This housing joins a painting robot's vertical swivel to its shoulder. Heights are from the floor, other distances from the swivel axis.

- Swivel reducer: bolts up to a face at 227 mm, twelve M5 on Ø132, body Ø115 above.
- Lip seal Ø204 × 3, over a fixed deck at 205 mm.
- Buffered stop pin Ø17 on the deck, 86 mm behind the axis, top at 225 mm. Swing ±170°.
- Shoulder axis at 410 mm. An identical reducer seats 35 mm out on one side, flange Ø147. Opposite: bearing Ø78, 44 to 54 mm out, then seal Ø72 × 8.
- Fork cheeks start 64 mm out, stepping back to 71 mm out beyond a radius of 72 mm from the shoulder axis. On the bearing side their Ø16 stop pin, radius 57, reaches in to 49 mm. At home it stands 110° up from forward, and it sweeps 120° forward and 80° back.
- A 13 mm harness rises through the swivel and leaves through the bearing. Its clip needs hand access. The clip's bracket bolts up to a face at 296 mm with two M4 screws, 11 mm apart from side to side, 32 mm ahead of the axis and centred 6.25 mm toward the shoulder reducer.
- Peak torques: 250 N m swivel, 304 N m shoulder.
- Zero marks to meet at home: the deck's, 11° from straight ahead toward the shoulder reducer, and the bearing-side cheek's, 78° down from forward about the shoulder axis.
- Solvent spray; 0.15 bar inside. 400 a year.

Two reducers, a bearing and a cable way in one closed body call for a cored casting. I sand-cast it in A356 round one core, with 7 mm walls, then mill and paint it.

A round skirt covers the swivel reducer and stops 1.5 mm above the deck. A 10 mm wide lug inside it meets the buffered pin at 171°. The neck flows up into a round head with faces 62 mm out, 2 mm clear of the cheeks. Inside, a haunch carries the neck's wall past those milled faces.

The bearing and seal seats are bored through the reducer's seat in the same set-up, so they share one axis. A circlip groove beside the bearing seat holds the outer ring. The shoulder pin runs in an arc groove 18 mm wide and 14 mm deep, with room at each end for a buffer.

An opening of about 93 × 55 mm in the neck's back lets a hand reach the clip. Its flat rim has four M4 threads for a cover.

The model, in CadQuery:

```python
"""Turret."""

import math
import cadquery as cq

FLIP = cq.Location((0, 0, 0), (1, 0, 0), 180)


def polar(r, angle, centre=(0, 0)):
    return centre[0] + r * math.cos(math.radians(angle)), centre[1] + r * math.sin(math.radians(angle))


def circle(d, n, start=0):
    return [polar(d / 2, start + 360 * k / n) for k in range(n)]


def corners(x, y):
    return [(x, y), (-x, y), (-x, -y), (x, -y)]


def shifted(frame, x=0, y=0, z=0):
    return frame * cq.Location((x, y, z))


def on(frame, x=0, y=0, z=0):
    """A workplane at a point of a frame."""
    return cq.Workplane(cq.Plane(shifted(frame, x, y, z)))


def mark(frame, angle, r, depth, length=6):
    """A zero mark: a notch from a radius outward, cut from the face that the frame lies on."""
    turned = frame * cq.Location((0, 0, 0), (0, 0, 1), angle)
    return shifted(turned, r + MARK_WIDTH / 2), length, MARK_WIDTH, depth


J2_HEIGHT = 410
RANGE = {"J2": (-120, 80)}
HEAD = cq.Location(cq.Plane((0, 0, J2_HEIGHT), (-1, 0, 0), (0, 1, 0)))
LEAD_IN = 0.5
POINT_ANGLE = 140
CAST_PRESS = 0.02
PITCH = {3: 0.5, 4: 0.7, 5: 0.8, 6: 1, 8: 1.25}
MARK_WIDTH, MARK_DEPTH = 4, 1.2
MARK_ANGLE = {"J1": 169, "J2": -78}  # on the base and the turret
SIZE_32 = dict(od=147, pcd=132, n=12, screw=5, body=115, face=25)
PILOT_DEPTH = 3
ARM_BEARING = dict(od=78, width=10)
ARM_SNAP_RING = dict(groove=79.2, groove_width=1.6)  # SB 78, of flat wire: it bears on the outer ring alone
ARM_SEAL = dict(od=72)
OUTER_SEALS = {"J1": dict(od=204, width=3)}
CLIP_BAND = 0.8
CLIP_LINER = 1.5
BRACKET_SHEET = 5
BRACKET_WIDTH = 22
BRACKET_HOLES = [(23, -5.5), (23, 5.5)]
TRUNK = 13


def clip_lift(d):
    return d / 2 + CLIP_LINER + CLIP_BAND


def clip_reach(d):
    return d / 4 + 10.5


DECK = 205
J1_OUTPUT = DECK - PILOT_DEPTH
J1_FACE_Z = J1_OUTPUT + SIZE_32["face"]
J1_UNIT = cq.Location((0, 0, J1_FACE_Z)) * FLIP
BARREL = 62  # half width of turret head and elbow barrel
OUTPUT_Z, BEARING_Z, BARREL_HUB_R, BARREL_HUB_Z, BARREL_WALL_Z = 60, 44, 47, 40, 42
STOPS = {"J2": dict(r=57, angle=20, pin=16, groove=18)}  # a pin in the near cheek runs in a groove of the barrel
STOP_DEPTH = 14
OVERTRAVEL = 1
PAD_THICK = 4  # a crescent that lines the end of the groove and cradles the pin
ARM_BEARING_SEAT = ARM_BEARING["od"] - CAST_PRESS
SUPPORT_SEAT = (ARM_BEARING_SEAT, BEARING_Z + ARM_BEARING["width"] - BARREL_HUB_Z)
SUPPORT_SEAL_SEAT = (ARM_SEAL["od"], BARREL - BARREL_HUB_Z + 1)
PAD_OFFSET = {joint: PAD_THICK - (stop["groove"] - stop["pin"]) / 2 for joint, stop in STOPS.items()}  # between the centres of its back and its hollow
PAD_ANGLE = {joint: OVERTRAVEL + math.degrees(2 * math.asin(PAD_OFFSET[joint] / 2 / stop["r"])) for joint, stop in STOPS.items()}
PADS = {"J2": (STOPS["J2"]["angle"] + 90 + RANGE["J2"][0] - PAD_ANGLE["J2"], STOPS["J2"]["angle"] + 90 + RANGE["J2"][1] + PAD_ANGLE["J2"])}
SKIRT_Z = DECK + 1.5
SKIRT = [(106, 245, 22), (74, 284, 8), (50, 288)]
NECK = [(245, 97, 78, 38, 69, 20), (275, 93, 78, 38, 69, 20), (302, 86, 78, 39, 69, 20), (330, 82, 79, 44, 69, 16), (357, 81, 80, 60, 67, 9), (384, 81, 81, 74, 65, 4), (J2_HEIGHT, 81, 81, 78, 65, 3)]
TURRET_WALL, NECK_BLEND, HEAD_FACE_D = 7, 12, 164
NECK_FLAT, NECK_FLAT_Z, NECK_FLAT_WIDTH, NECK_FLAT_CORNER = 67.5, 300, 60, 5
SKIRT_BORE, TURRET_FLOOR, HEAD_RING_Z, HEAD_RING_R = 196, 243, 19, 82
HAUNCH = [(HEAD_RING_R - 4, 44), (HEAD_FACE_D / 2 + 18, BARREL + 2)]  # carries the neck's wall past the milled faces of the head
J1_SEAT_D, J1_SEAT_PROUD = 150, 1
STOP_LUG, STOP_LUG_R, STOP_LUG_Z = 10, 76.5, 210  # cast onto the floor and the wall of the skirt
LEDGE_Z, LEDGE_THICK, LEDGE_START = 296, 12, 12
TURRET_BRACKET = cq.Location((-clip_lift(TRUNK), clip_reach(TRUNK) - 7.5, LEDGE_Z - BRACKET_SHEET), (0, 0, 1), 180)
HATCH_FACE = cq.Location(cq.Plane.named("YZ", (56, 0, 320)))
HATCH_WIDTH, HATCH_HEIGHT, HATCH_CORNER = 104, 66, 15
HATCH_NOTCH, HATCH_RIM, HATCH_FLANGE, HATCH_SCREWS = HATCH_HEIGHT + 2, 5.5, 13, corners(43, 24)
COVER_BOSS = 5.5
J2_UNIT = shifted(HEAD, z=OUTPUT_Z - SIZE_32["face"])
SKIRT_FACE = cq.Location((0, 0, SKIRT_Z)) * FLIP
# stepped bores: a frame at the mouth, then (diameter, depth) from the mouth inward
TURRET_SEATS = {"J1 seal": (SKIRT_FACE, [(OUTER_SEALS["J1"]["od"], OUTER_SEALS["J1"]["width"])]),
                "J1 reducer": (J1_UNIT, [(SIZE_32["body"], TURRET_FLOOR - J1_FACE_Z + 1)]),
                "J2 reducer": (shifted(HEAD, z=BARREL), [(SIZE_32["od"] + 1, BARREL - OUTPUT_Z + SIZE_32["face"]), (SIZE_32["body"], BARREL - HEAD_RING_Z + 1)]),
                "J2 bearing": (shifted(HEAD, z=-BARREL_HUB_Z), [SUPPORT_SEAT]),
                "J2 seal": (shifted(HEAD * FLIP, z=BARREL), [SUPPORT_SEAL_SEAT])}
# tapped holes: a frame whose z points out of the metal, spots, thread, depth
TURRET_HOLES = {"J1 reducer": (J1_UNIT, circle(SIZE_32["pcd"], SIZE_32["n"]), SIZE_32["screw"], 11),
                "bracket": (shifted(TURRET_BRACKET, z=BRACKET_SHEET) * FLIP, BRACKET_HOLES, 4, LEDGE_THICK + 2),
                "J2 reducer": (J2_UNIT, circle(SIZE_32["pcd"], SIZE_32["n"]), SIZE_32["screw"], 11),
                "cover": (HATCH_FACE, HATCH_SCREWS, 4, 9)}
TURRET_MARKS = {"J1": mark(SKIRT_FACE, -MARK_ANGLE["J1"], SKIRT[0][0] - MARK_DEPTH, 8),
                "J2": mark(shifted(HEAD * FLIP, z=NECK_FLAT), -MARK_ANGLE["J2"], HEAD_FACE_D / 2 - 6, 2, 10)}


def outline(points):
    """A polygon through (x, y) or (x, y, corner radius)."""
    sketch = cq.Sketch().face(cq.Wire.makePolygon([cq.Vector(p[0], p[1], 0) for p in points], close=True))
    for x, y, radius in (p for p in points if len(p) > 2):
        sketch = sketch.vertices(cq.selectors.NearestToPointSelector((x, y, 0))).fillet(radius).reset()
    return sketch


def spun(points, frame=cq.Location()):
    """Revolves a section of (radius, z) about the z of a frame."""
    solid = cq.Workplane("XZ").placeSketch(outline(points)).revolve(360, (0, 0, 0), (0, 1, 0))
    return cq.Workplane(obj=solid.val().moved(frame))


def post(frame, d, start, end, edge=0):
    """A round boss along the frame's z, with its start rounded."""
    return spun([(0, start), (d / 2, start, edge) if edge else (d / 2, start), (d / 2, end), (0, end)], frame)


def tap_drill(d):
    return round(d - PITCH[d], 1)


def tap_drill_depth(d, depth):
    return depth + 2 * PITCH[d]


def drill(body, *patterns):
    cutters = []
    for frame, spots, d, depth in patterns:
        r, deeper = tap_drill(d) / 2, tap_drill_depth(d, depth)
        tip = r / math.tan(math.radians(POINT_ANGLE / 2))
        cutter = spun([(0, 0), (d / 2, 0), (d / 2, -depth), (r, -depth), (r, -deeper), (0, -deeper - tip)]).val()
        cutters += [cutter.moved(shifted(frame, x, y)) for x, y in spots]
    return body.cut(cq.Compound.makeCompound(cutters))


def bore(body, *seats):
    for frame, steps in seats:
        section, above = [(0, 0)], 0
        for d, depth in steps:
            section += [(d / 2 + LEAD_IN, -above), (d / 2, -above - LEAD_IN), (d / 2, -depth)]
            above = depth
        body = body.cut(spun([*section, (0, -above)], frame))
    return body


def notch(body, *notches):
    for frame, length, width, depth in notches:
        body = body.cut(on(frame, length / 2).slot2D(length + width, width).extrude(-depth))
    return body


def opening(shape, screws, boss):
    """The room inside a rim: its outline less a boss at each screw."""
    sketch = shape.push(screws).circle(boss, mode="s").reset().clean()
    for x, y in screws:
        roots = cq.selectors.BoxSelector((x - boss, y - boss, -1), (x + boss, y + boss, 1))
        sketch = sketch.vertices(roots).fillet(boss / 2).reset()
    return sketch


def stop_groove(joint, frame, depth):
    start, end = PADS[joint]
    r, half = STOPS[joint]["r"], STOPS[joint]["groove"] / 2
    middle = (start + end) / 2
    return (
        on(frame)
        .moveTo(*polar(r + half, start))
        .threePointArc(polar(r + half, middle), polar(r + half, end))
        .threePointArc(polar(half, end + 90, polar(r, end)), polar(r - half, end))
        .threePointArc(polar(r - half, middle), polar(r - half, start))
        .threePointArc(polar(half, start - 90, polar(r, start)), polar(r + half, start))
        .close()
        .extrude(depth)
    )


def snap_ring_groove(frame):
    return post(frame * FLIP, ARM_SNAP_RING["groove"], BEARING_Z - ARM_SNAP_RING["groove_width"], BEARING_Z)


def barrel_ends(room, frame, ring_z, ring_r):
    """Leaves metal in a barrel's room for the reducer seat and the support bearing."""
    hub = [(0, BARREL_HUB_Z), (BARREL_HUB_R, BARREL_HUB_Z, 3), (BARREL_HUB_R + 4, BARREL_WALL_Z, 3), (ring_r, BARREL_WALL_Z, 2), (ring_r, 2 * BARREL), (0, 2 * BARREL)]
    return room.cut(post(frame, 2 * ring_r, ring_z, 2 * BARREL, 4)).cut(spun(hub, frame * FLIP))


def neck_section(row, inset):
    z, front, rear, flat, half, corner = row
    flat, half = flat - inset * flat / rear, half - inset
    wire = (
        cq.Workplane("XY", origin=(0, 0, z))
        .moveTo(flat, -half)
        .threePointArc((rear - inset, 0), (flat, half))
        .lineTo(-flat, half)
        .threePointArc((inset - front, 0), (-flat, -half))
        .close()
        .val()
    )
    face = cq.Face.makeFromWires(wire)
    return face.fillet2D(corner, face.Vertices())


def turret_column(inset):
    """The neck, flowing up into the round head."""
    sections = [neck_section(row, inset) for row in NECK]
    neck = cq.Workplane(obj=cq.Solid.makeLoft([section.outerWire() for section in sections]))
    rear_half = sections[-1].intersect(cq.Solid.makeBox(200, 200, 200, cq.Vector(0, -100, J2_HEIGHT - 100)))
    head = cq.Workplane("XY", origin=(0, 0, J2_HEIGHT)).newObject(rear_half.Faces()).revolve(180, (0, 0, 0), (0, -1, 0))
    return neck.union(head)


def hatch_outline(inset):
    return cq.Sketch().rect(HATCH_WIDTH - 2 * inset, HATCH_HEIGHT - 2 * inset).vertices().fillet(HATCH_CORNER - inset / 2).reset()


def turret_skin():
    skirt_top = SKIRT[-1][1]
    skin = spun([(0, SKIRT_Z), (SKIRT[0][0], SKIRT_Z), *SKIRT, (0, skirt_top)]).union(turret_column(0))
    # the seam where the neck meets the skirt
    skin = skin.edges().filter(lambda e: e.geomType() not in ("LINE", "CIRCLE") and e.BoundingBox().zmax < skirt_top + NECK_BLEND).fillet(NECK_BLEND)
    return skin.cut(on(HATCH_FACE).box(HEAD_FACE_D, HATCH_NOTCH, HEAD_RING_R, centered=(True, True, False)))


def turret_room():
    underside, ceiling = J1_FACE_Z, J1_FACE_Z + J1_SEAT_PROUD
    room = spun([(0, DECK - 10), (SKIRT_BORE / 2, DECK - 10), (SKIRT_BORE / 2, ceiling, 2), (J1_SEAT_D / 2, ceiling), (J1_SEAT_D / 2, underside),
                 (SIZE_32["body"] / 2 - 2.5, underside), (SIZE_32["body"] / 2 - 2.5, TURRET_FLOOR),
                 (SKIRT[0][0] - TURRET_WALL, TURRET_FLOOR, 3), (SKIRT[1][0] - TURRET_WALL, SKIRT[1][1] - 4), (0, SKIRT[1][1] - 4)])
    room = room.union(turret_column(TURRET_WALL))
    room = barrel_ends(room, HEAD, HEAD_RING_Z, HEAD_RING_R)
    for side in (HEAD, HEAD * FLIP):
        room = room.cut(spun([(0, HAUNCH[0][1]), *HAUNCH, (0, HAUNCH[1][1])], side))
    lug = outline([(-SKIRT[0][0], STOP_LUG / 2), (-STOP_LUG_R, STOP_LUG / 2, 2), (-STOP_LUG_R, -STOP_LUG / 2, 2), (-SKIRT[0][0], -STOP_LUG / 2)])
    room = room.cut(cq.Workplane("XY", origin=(0, 0, STOP_LUG_Z)).placeSketch(lug).extrude(ceiling + 1 - STOP_LUG_Z))
    hatch = on(HATCH_FACE, z=-HATCH_FLANGE)
    room = room.cut(hatch.box(HEAD_FACE_D, HATCH_NOTCH + 2 * TURRET_WALL, HEAD_RING_R, centered=(True, True, False)))
    rim = opening(hatch_outline(HATCH_RIM), HATCH_SCREWS, COVER_BOSS)
    room = room.union(on(HATCH_FACE, z=-HATCH_FLANGE).placeSketch(rim).extrude(2 * HATCH_FLANGE))
    ledge = on(TURRET_BRACKET, LEDGE_START, 0, BRACKET_SHEET).box(HEAD_RING_R, BRACKET_WIDTH, LEDGE_THICK, centered=(False, True, False))
    return room.cut(ledge)


def neck_panel():
    x = NECK_FLAT_WIDTH / 2
    return outline([(-x, J2_HEIGHT), (-x, NECK_FLAT_Z, NECK_FLAT_CORNER), (x, NECK_FLAT_Z, NECK_FLAT_CORNER), (x, J2_HEIGHT)])


turret = turret_skin().cut(turret_room())
for side in (HEAD, HEAD * FLIP):
    turret = turret.cut(post(side, HEAD_FACE_D, BARREL, 2 * BARREL))
panel = cq.Workplane("XZ", origin=(0, -NECK_FLAT, 0)).placeSketch(neck_panel()).extrude(BARREL)
turret = turret.cut(panel).cut(panel.mirror("XZ"))
turret = bore(turret, *TURRET_SEATS.values())
turret = turret.cut(snap_ring_groove(HEAD))
turret = turret.cut(stop_groove("J2", shifted(HEAD, z=-BARREL), STOP_DEPTH))
turret = drill(turret, *TURRET_HOLES.values())
turret = notch(turret, *TURRET_MARKS.values())

result = turret
```
